- Turns at up to 80 rpm and moves a spring-loaded half nut along a syringe pump.
- Datum: right face of the left bearing; everything lies to the right of it unless stated.
- Radial bearings, bore 6, 5 wide: one just left of the datum, one from 153 to 158. They must carry none of the nut's pull.
- Thrust bearing, bore 6: 160.5 to 165. The nut pulls the screw left with 196 N, and this bearing must take it.
- Pulley, bore 6: 165.7 to 179.7. Its last 5 mm is a hub with M3 set screws. Torque about 180 N mm. The belt pulls sideways at 170 with about 25 N.
- The nut works between 9 and 144, touches one side only and is held in by 11 N.
- One turn must advance 1.25 mm, and thrust must not turn the screw.
- Everything right of 153 is slid on from its end.
- Greased; occasional ethanol. 400 needed yearly.

With only 11 N holding the nut in, an ordinary 60 degree thread would push it off. So the thread has a square driving flank, 0.8 deep, and a 45 degree flank on the other side that helps the nut drop in. At 8 mm across and 1.25 pitch its slope is about 0.055, below the friction, so it locks.

The piece is turned from 303 stainless, which cuts cleanly and resists ethanol. The root is 6.4, larger than the 5.98 journals, so the thread can run out at both ends. The journals leave 0.02 in the bearing bores for retaining compound. Shoulders 153 apart locate the bearings.

A groove 5 across and 0.8 wide, ending at 165.7, takes a standard clip that bears on the thrust bearing. It is the thinnest section: the pull gives 196 N / 19.6 mm² = 10 MPa, the belt, 5 mm further right, bends it by 32 × 25 N × 5 mm / (π × 5³ mm³) = 10 MPa, and the pulley's torque adds 16 × 180 N mm / (π × 5³ mm³) = 7.3 MPa of shear. Together that is √(20² + 3 × 7.3²) = 24 MPa. The thread's root is stressed more, as the nut pulls on one side, up to 3.6 mm off the axis: 32 × 196 N × 3.6 mm / (π × 6.4³ mm³) = 27 MPa of bending, 6 of pull and 3.5 of shear make √(33² + 3 × 3.5²) = 34 MPa. 303 yields at about 200. The last 5 mm has a flat 0.5 deep for one set screw.

CAD program (build123d, mm):

```python
"""Lead screw. Its z = 0 is the datum and z runs to the right; SCREW_X is the datum's place in the pump."""

import math
from build123d import *

BLOCK_END = 97
BLOCK_L = 30
HOLDER_X = BLOCK_END - BLOCK_L / 2
POCKET_X = 3
POCKET_L = 20
FLANGE_X = HOLDER_X - BLOCK_L / 2  # left face of the block round the right bearing
END_L = 12
END_X = END_L - BLOCK_END  # right face of the block round the left bearing
SCREW_D = 8
PITCH = 1.25
GAP_W, GAP_DEPTH, LEAD_IN = 0.6, 0.8, 0.5
BEARING_BORE = 6
BEARING_SUNK = 0.5
GLUE_GAP = 0.02
THRUST_H = 4.5
THRUST_X = HOLDER_X + POCKET_X - POCKET_L / 2  # the wall that the thrust bearing rests against
SCREW_CLIP_D, CLIP_T, GROOVE_W = 5, 0.7, 0.8  # DIN 6799
TOOTHED_L = 9
HUB_L = 5
PULLEY_L = TOOTHED_L + HUB_L
PULLEY_X = THRUST_X + THRUST_H + CLIP_T  # the pulley lies against the clip, its hub outward
SCREW_X = END_X - BEARING_SUNK  # the left shoulder
SCREW_L = FLANGE_X + BEARING_SUNK - SCREW_X  # between the shoulders
JOURNAL_D, JOURNAL_L = BEARING_BORE - GLUE_GAP, 4.8
GROOVE_Z, SCREW_END = PULLEY_X - SCREW_X, PULLEY_X + PULLEY_L - SCREW_X
FLAT = 0.5  # for the set screw
DOWN = (Align.CENTER, Align.CENTER, Align.MAX)


def turned(*corners):
    """A solid of revolution about z, from (radius, z) corners."""
    with BuildPart() as part:
        with BuildSketch(Plane.XZ):
            Polygon(*corners, align=None)
        revolve(axis=Axis.Z)
    return part.part


def thread_groove(crest, depth):
    """One turn of the groove, with its square flank at z = 0; depth is negative in a screw."""
    way, over = math.copysign(1, depth), 0.05
    mouth = crest - way * over
    with BuildPart() as groove:
        with BuildLine() as turn:
            Helix(PITCH, PITCH, SCREW_D / 2)
        with BuildSketch(Plane.XZ):
            Polygon((crest + depth, 0), (mouth, 0), (mouth, -way * (GAP_W + LEAD_IN + over)), (crest + way * LEAD_IN, -way * GAP_W), (crest + depth, -way * GAP_W), align=None)
        sweep(path=turn.line, is_frenet=True)
    return groove.part


journal, crest, neck, c = JOURNAL_D / 2, SCREW_D / 2, SCREW_CLIP_D / 2, 0.3
groove = thread_groove(crest, -GAP_DEPTH)
with BuildPart() as screw:
    add(turned((0, -JOURNAL_L), (journal - c, -JOURNAL_L), (journal, c - JOURNAL_L), (journal, 0), (crest - c, 0), (crest, c),
               (crest, SCREW_L - c), (crest - c, SCREW_L), (journal, SCREW_L), (journal, GROOVE_Z - GROOVE_W), (neck, GROOVE_Z - GROOVE_W),
               (neck, GROOVE_Z), (journal, GROOVE_Z), (journal, SCREW_END - c), (journal - c, SCREW_END), (0, SCREW_END)))
    with Locations((BEARING_BORE - FLAT, 0, SCREW_END)):
        Box(BEARING_BORE, BEARING_BORE, HUB_L, align=DOWN, mode=Mode.SUBTRACT)
    with Locations(*[(0, 0, i * PITCH) for i in range(-2, math.ceil(SCREW_L / PITCH))]):
        add(groove, mode=Mode.SUBTRACT)

result = screw.part
```
